A robot's torso bows through a gear pair, and this is the small gear on the motor. The large one is a fixed sector: module 1.5, 78 teeth, 20° pressure angle, 7.94 mm wide, on 72 mm centres.

All distances are from the motor's face. The shaft is 12 mm in diameter and 43 long, with a 4 mm key from 7 to 29. The sector lies from 17.8 to 25.7. The motor's bracket ends at 4.8, and on it stand four M4 screw heads, 7 across and 4 high, on a 35 mm circle. An outboard bearing cap begins at 34.8.

Peak torque at the torso is 60 N m. The axis moves slowly, through 12°, but holds load for long spells. Greased, indoors; five a year.

Centres of 72 mm with 78 teeth leave 18 for the pinion, just clear of undercutting at 20°.

The torque here is 60 × 18/78 = 13.85 N m, so the teeth carry 13.85/0.0135 ≈ 1,026 N. Over the sector's width that bends them to 1,026/(7.94 × 1.5 × 0.31) ≈ 280 MPa. I use 42CrMo4 as sold, quenched and tempered, so nothing warps in a later hardening. The blank is turned and reamed, then hobbed and broached.

The screw heads decide the shape. They come within 14 mm of the axis, and the tooth tips reach 15. So the teeth take only the outer 10 mm of the 19 mm length, 1 mm beyond the sector on each side. A 22 mm hub passes inside the heads and holds an M4 set screw. The keyway leaves about 3.6 mm of steel below the tooth roots. The teeth are thinned by 0.08 mm for backlash.

CAD program (CadQuery, mm):

```python
"""Bow pinion. z runs outward from the hub's end, which stands 7.7 mm from the motor's face."""

import math
import cadquery as cq

MOTOR_KEYWAY = 4.05
JOINT_SHAFT = (12, 43)
BOW_MODULE = 1.5
PINION_TEETH = 18
BACKLASH = 0.08


def gear_outline(teeth, z):
    """An involute wheel with a tooth on +x."""
    pitch = BOW_MODULE * teeth / 2
    base, root, tip = pitch * math.cos(math.radians(20)), pitch - 1.25 * BOW_MODULE, pitch + BOW_MODULE
    unrolled = lambda r: math.tan(a := math.acos(min(base / r, 1))) - a
    half = lambda r: (math.pi * BOW_MODULE / 2 - BACKLASH) / (2 * pitch) + unrolled(pitch) - unrolled(r)
    radii = [root, (root + tip) / 2, tip]
    point = lambda r, a: (r * math.cos(a), r * math.sin(a))
    outline = cq.Workplane("XY", origin=(0, 0, z))
    for k in range(teeth):
        a = k * math.tau / teeth
        rise, fall = [point(r, a - half(r)) for r in radii], [point(r, a + half(r)) for r in radii[::-1]]
        outline = outline.lineTo(*rise[0]) if k else outline.moveTo(*rise[0])
        outline = outline.threePointArc(*rise[1:]).lineTo(*fall[0]).threePointArc(*fall[1:])
    return outline.close()


PINION_W, PINION_L, PINION_HUB, PINION_SCREW_Z, KEYWAY_TOP = 10, 19, 22, 4.5, JOINT_SHAFT[0] / 2 + 1.8

gear = gear_outline(PINION_TEETH, PINION_L - PINION_W).extrude(PINION_W)
hub = cq.Workplane("XY").circle(PINION_HUB / 2).extrude(PINION_L - PINION_W)
bore = cq.Workplane("XY").circle(JOINT_SHAFT[0] / 2).extrude(PINION_L)
keyway = cq.Workplane("XY").box(KEYWAY_TOP, MOTOR_KEYWAY, PINION_L, centered=(False, True, False))
screw = cq.Workplane("ZX").center(PINION_SCREW_Z, 0).circle(4 / 2).extrude(PINION_HUB)

result = gear.union(hub).cut(bore).cut(keyway).cut(screw)
```
